- Job: brings compressed air through the wall of a manipulator's steel column and carries the shut-off valve.
- Column: tube 159 mm outside, 6 mm wall, with a 32 mm radial hole 1,100 mm above the floor.
- Air fitting: G1/2 male thread 14 mm long, sealing under a 27 mm hexagon. Behind it a 16 mm tube runs on to the column's axis.
- The valve's far end stands 55 mm beyond the fitting's seat and is worked by hand daily.
- Pressure: up to 7 bar.
- The column wall bends with about 59 MPa, from changing directions.
- Indoors, with splashed water.
- 200 a year.

The column's 6 mm wall would hold only 6 / 1.814 = 3.3 turns of a G1/2 thread, too few for a valve that is handled every day. A separate boss gives the fitting's whole 14 mm, or 7.7 turns.

It is a plain S235 ring, turned and tapped right through, and welded into the wall. S235 welds readily to the column. The outside is 31.8 mm, so it slips into the 32 mm hole. That leaves 5.4 mm of steel round the thread, and a flat face 30.8 mm across for the 27 mm hexagon to seal on.

The length is 30 mm. With its outer face 96 mm from the column's axis it stands 16.5 mm proud of the tube, which leaves room for a fillet weld clear of the sealing face, and 7.5 mm inside. The through thread lets the supply tube pass. Outer edges have a 0.5 mm chamfer.

CAD program (CadQuery, mm):

```python
"""Inlet boss."""

import cadquery as cq

SEAM = 0.2  # gap of a spigot that is welded in
G12 = (20.96, 1.814)
INLET_D = 32
INLET_L = 30
EDGE = 0.5


boss = (
    cq.Workplane("XY")
    .circle((INLET_D - SEAM) / 2)
    .extrude(INLET_L)
    .faces("<Z or >Z")
    .edges()
    .chamfer(EDGE)
    .faces(">Z")
    .workplane()
    .hole(G12[0])
)

result = boss
```
